Needed: 240,000 a year, twelve a motor, one for the rear end of each stator tooth. It guides the coil round the tooth's end, holds the coil's two terminal pins and supports a circuit board. Datum: tooth's end face z = 0; x from the motor's axis along the tooth; y across it.

- Tooth: 4.2 mm wide, x = 17.7 to 24.6, with 0.2 mm film on both flanks. Two 1.2 mm holes at x = 25.8, y = ±2.6. Two studs, 1.5 mm across and 0.2 high, at x = 19.5 and 24.5.
- Coil: x = 17.9 to 24.4, up to z = 4.4; wire 0.8 mm.
- Pins: 1.1 mm, at x = 25.45, y = ±2.6, soldered; wire wraps make them 2.7 mm across.
- Board: underside z = 5.25, with 0.25 mm film under it inside radius 24.2.
- Housing bore: radius 27.5. Rotor: radius 16.6.
- Winding at 115 °C.

Soldering the pins heats this piece far beyond the winding's 115 °C, so it is moulded in PPS with 40% glass. All features draw along z, and the mould parts at the face that lies on the tooth.

A saddle 4.6 mm wide and 0.8 mm thick continues the film's faces, and its edges are rounded by 0.7 mm so the wire bends without a sharp corner. The inner cheek is 5 mm high: it keeps the coil off the rotor and carries the board through the film, 0.6 mm above the coil. The outer wall is 3 mm high and holds each pin 2.05 mm deep in a tight hole.

Between the pins a post rises to 5.25 mm as the board's outer support. It is 2.2 mm wide, which leaves 0.15 mm to the wire wraps. Two tapered pegs locate the piece in the tooth's holes, and two shallow pockets clear the studs.

The part in build123d (millimetres):

```python
"""End insulator. The rear one: its wall holds the pins, and its cheek and post carry the connection board."""

from build123d import *

yoke_x = 24.6
shoe_x = 17.7
tooth_half = 2.1
lock_d = 1.5
lock_h = 0.2
tooth_locks = ((19.5, 0), (24.5, 0))
pegs, peg_hole_d, peg_l = ((25.8, 2.6), (25.8, -2.6)), 1.2, 1.5
liner_t = 0.2
coil_x0, coil_x1, coil_half = shoe_x + liner_t, yoke_x - liner_t, tooth_half + liner_t
saddle_t, saddle_r, cheek_t, cheek_half = 0.8, 0.7, 0.9, 3.8
insulator_r, pin_boss_h, pin_boss_half, post_half, rear_cheek_h = 27, 3, 5.5, 1.1, 5
pin_d = 1.1
pin_x = 25.45
pin_y = 2.6
pin_depth = 2.05
shield_t = 0.25
post_h = rear_cheek_h + shield_t
UP = (Align.CENTER, Align.CENTER, Align.MIN)
DOWN = (Align.CENTER, Align.CENTER, Align.MAX)
CUT = Mode.SUBTRACT


def at_z(points, z):
    return [(x, y, z) for x, y in points]


def outline(corners, plane=Plane.XY):
    """A sketch through corners (x, y) or (x, y, radius)."""
    with BuildSketch(plane) as sketch:
        Polygon(*[c[:2] for c in corners], align=None)
        for x, y, radius in (c for c in corners if len(c) > 2):
            fillet(sketch.vertices().sort_by_distance((x, y, 0))[0], radius)
    return sketch.sketch


def drafted(sketch, amount, angle):
    """A level sketch, extruded along z and narrowing by the draft angle."""
    with BuildPart() as part:
        for face in sketch.faces():
            with BuildPart() as prism:
                extrude(face, amount, dir=(0, 0, 1))
                draft([f for f in prism.faces() if abs(f.normal_at().Z) < 0.01], Plane((0, 0, face.center().Z), z_dir=(0, 0, amount)), angle)
    return part.part


def insulator(cheek_h, wall_r, wall_h):
    """A saddle under the coil's end, between an inner cheek and an outer wall; two pegs locate it on the tooth."""
    with BuildPart() as part:
        extrude(outline([(-coil_half, 0), (coil_half, 0), (coil_half, saddle_t, saddle_r), (-coil_half, saddle_t, saddle_r)], Plane.YZ.offset(coil_x0 - 0.5)), coil_x1 - coil_x0 + 1)
        with BuildSketch(mode=Mode.PRIVATE) as cheek:
            with Locations((coil_x0 - cheek_t / 2, 0)):
                RectangleRounded(cheek_t, 2 * cheek_half, 0.3)
        add(drafted(cheek.sketch, cheek_h, 0.6))
        with BuildSketch(mode=Mode.PRIVATE) as wall:
            with Locations(Rot(0, 0, 180)):
                Circle(wall_r)
            with Locations((coil_x1, 0)):
                Rectangle(5, 2 * pin_boss_half, align=(Align.MIN, Align.CENTER), mode=Mode.INTERSECT)
            fillet(wall.vertices(), 0.4)
        add(drafted(wall.sketch, wall_h, 1))
        with Locations(*pegs):
            Cone(peg_hole_d / 2 - 0.1, peg_hole_d / 2 - 0.02, peg_l, align=DOWN)
    return part.part


with BuildPart() as part:
    add(insulator(rear_cheek_h, insulator_r, pin_boss_h))
    with BuildSketch(Plane.XY.offset(pin_boss_h), mode=Mode.PRIVATE) as post:
        with Locations((pin_x + 0.2, 0)):
            RectangleRounded(2, 2 * post_half, 0.4)
    add(drafted(post.sketch, post_h - pin_boss_h, 1))
    with Locations(*at_z([(pin_x, pin_y), (pin_x, -pin_y)], pin_boss_h)):
        Cylinder(pin_d / 2 - 0.005, pin_depth, align=DOWN, mode=CUT)
    with Locations(*tooth_locks):
        Cylinder(lock_d / 2 + 0.1, lock_h + 0.02, align=UP, mode=CUT)

result = part.part
```
